Design the conductor that brings 200 A RMS from an M6 cable screw down to a copper island in a rectifier module. From the screw's axis, the island's free area spans x = -10 to 10.2 and y = -9.75 to 0, and its solder ends 4.3 mm above the heat sink. The well for the screw's tip comes down to 14 mm over the axis. The conductor leaves through a deck at 25.5 mm, with its outer face at y = -10.5; the deck is lowered over it from above, and only then is the nut dropped into its pocket under the lug. Epoxy surrounds it from 16 to 21.5 mm, with soft gel beneath. The cable can pull upward with 100 N, and in 80 K swings the deck and epoxy shift about 0.03 mm sideways against the island. Yearly need: 100,000.

Sideways movement is the hard part: a wide, straight leg would pass it all to the solder. So below the epoxy the 1.6 mm strip splits into three fingers, 5.3 mm wide with 1.6 mm slits. They run 9 mm forward, drop 5.9 mm and turn back under themselves. This hairpin fits under the screw well and gives in every direction, while three fingers still make 25 mm² for the current. Each foot has about 34 mm² of solder.

In the epoxy the 19.1 mm wide fingers meet a 16 mm neck. The shoulders this leaves, and some 200 mm² of bonded surface, take the cable's pull.

The 18 mm tab, with its 6.6 mm hole, stays upright until the nut is in, then is folded over it at an inside radius of 1.6 mm, the least for plated strip. Half-hard copper, a progressive die and nickel plating suit all this.

The part in FreeCAD (millimetres):

```python
"""AC terminal."""

import math
import FreeCAD as App
import Part
from FreeCAD import Vector

FIX_X = 93
FIX_Y = 48
BUSH_D = 8.5
BASE_T = 3
DOME_R = 4500
DECK_Z = 25.5
AC_Y = -16
AC_TAB = dict(width=18, neck=16, back=10.5, tip=10.5, hole=6.6)
TERMINAL_T = 1.6
TAB_R = 1
TAB_NOTCH = 3.3
FOLD_R = 1.6  # one thickness, the least for plated strip
STEP, BEND_R, OUTLINE_R, SLIT = 5.9, 1.3, 0.4, 1.6
AC_ARM = 9
AC_FINGER = 5.3
ROOT_Z, SHOULDER_Z = 16.5, 20  # the neck's root and the shoulder, both in the epoxy
TILE_L = 37
TILE_W = 55
TILE_T = 0.63
TILE_PITCH = 37.5
FOIL_T = 0.3
MARGIN = 1.75
SOLDER, LAND = 0.1, 0.5  # a soldered joint's thickness (up to 0.3 under the substrates), and the free copper round a foot
COPPER_L, COPPER_W = TILE_L - 2 * MARGIN, TILE_W - 2 * MARGIN
DISH_Z = BASE_T - (math.hypot(FIX_X, FIX_Y) + BUSH_D) ** 2 / (8 * DOME_R)
FOIL_Z = DISH_Z + math.hypot(TILE_PITCH + COPPER_L, COPPER_W) ** 2 / (8 * DOME_R) + SOLDER
ISLAND_Z = FOIL_Z + FOIL_T + TILE_T
SOLDER_Z = ISLAND_Z + FOIL_T + SOLDER
FOOT_Z = SOLDER_Z + TERMINAL_T / 2
TAB_Z = DECK_Z + TERMINAL_T


def leg_y(tab):
    return TERMINAL_T / 2 - tab["back"]


def strip(path, thickness, radius, left, right):
    """Strip bent along a middle line of (y, z) corners, with an inside radius at each."""
    points = [Vector(left, y, z) for y, z in path]
    edges, ends = [], []
    # Along one side of the middle line, and back along the other
    for line in (points, points[::-1]):
        ways = [(b - a).normalize() for a, b in zip(line, line[1:])]
        normals = [Vector(1, 0, 0).cross(way) for way in ways]
        start = line[0] + normals[0] * (thickness / 2)
        if ends:
            edges.append(Part.LineSegment(ends[-1], start).toShape())
        ends.append(start)
        last = start
        # Every bend is a right angle
        for corner, way, turn, normal in zip(line[1:-1], ways, ways[1:], normals):
            centre = corner + (turn - way) * (radius + thickness / 2)
            r = radius + thickness / 2 - thickness / 2 * normal.dot(turn)
            first = centre - turn * r
            middle = centre + (way - turn) * (r / math.sqrt(2))
            edges.append(Part.LineSegment(last, first).toShape())
            last = centre + way * r
            edges.append(Part.Arc(first, middle, last).toShape())
        end = line[-1] + normals[-1] * (thickness / 2)
        edges.append(Part.LineSegment(last, end).toShape())
        ends.append(end)
    edges.append(Part.LineSegment(ends[-1], ends[0]).toShape())
    return Part.Face(Part.Wire(edges)).extrude(Vector(right - left, 0, 0))


BOW_Z, TOE_Y = FOOT_Z + STEP, COPPER_W / 2 - LAND
AC_LEG = leg_y(AC_TAB)
AC_BOW = [(AC_LEG, SHOULDER_Z), (AC_LEG, BOW_Z), (AC_LEG + AC_ARM, BOW_Z), (AC_LEG + AC_ARM, FOOT_Z), (-TOE_Y - AC_Y, FOOT_Z)]
AC_STRIPS = [(AC_BOW, n * (AC_FINGER + SLIT) - AC_FINGER / 2, n * (AC_FINGER + SLIT) + AC_FINGER / 2) for n in (-1, 0, 1)]
tab = AC_TAB

y, z = leg_y(tab), TAB_Z - TERMINAL_T / 2
heel = TAB_NOTCH - tab["back"]
neck = [(heel, z), (y, z), (y, ROOT_Z)]

part = strip(neck, TERMINAL_T, FOLD_R, -tab["neck"] / 2, tab["neck"] / 2)
part = part.multiFuse([strip(path, TERMINAL_T, BEND_R, left, right) for path, left, right in AC_STRIPS]).removeSplitter()

# The outline's corners are the edges that run through the thickness
corners = [
    e for e in part.Edges
    if abs(e.Length - TERMINAL_T) < 0.001 and e.BoundBox.XLength < 0.01 and e.CenterOfMass.z < DECK_Z
]
part = part.makeFillet(OUTLINE_R, corners)

plate = Part.makeBox(tab["width"], tab["tip"] - heel, TERMINAL_T, Vector(-tab["width"] / 2, heel, DECK_Z))
plate = plate.makeFillet(TAB_R, [e for e in plate.Edges if e.BoundBox.ZLength > TERMINAL_T / 2])
plate = plate.cut(Part.makeCylinder(tab["hole"] / 2, TERMINAL_T + 2, Vector(0, 0, DECK_Z - 1)))

result = part.fuse(plate).removeSplitter()
Part.show(result)
```
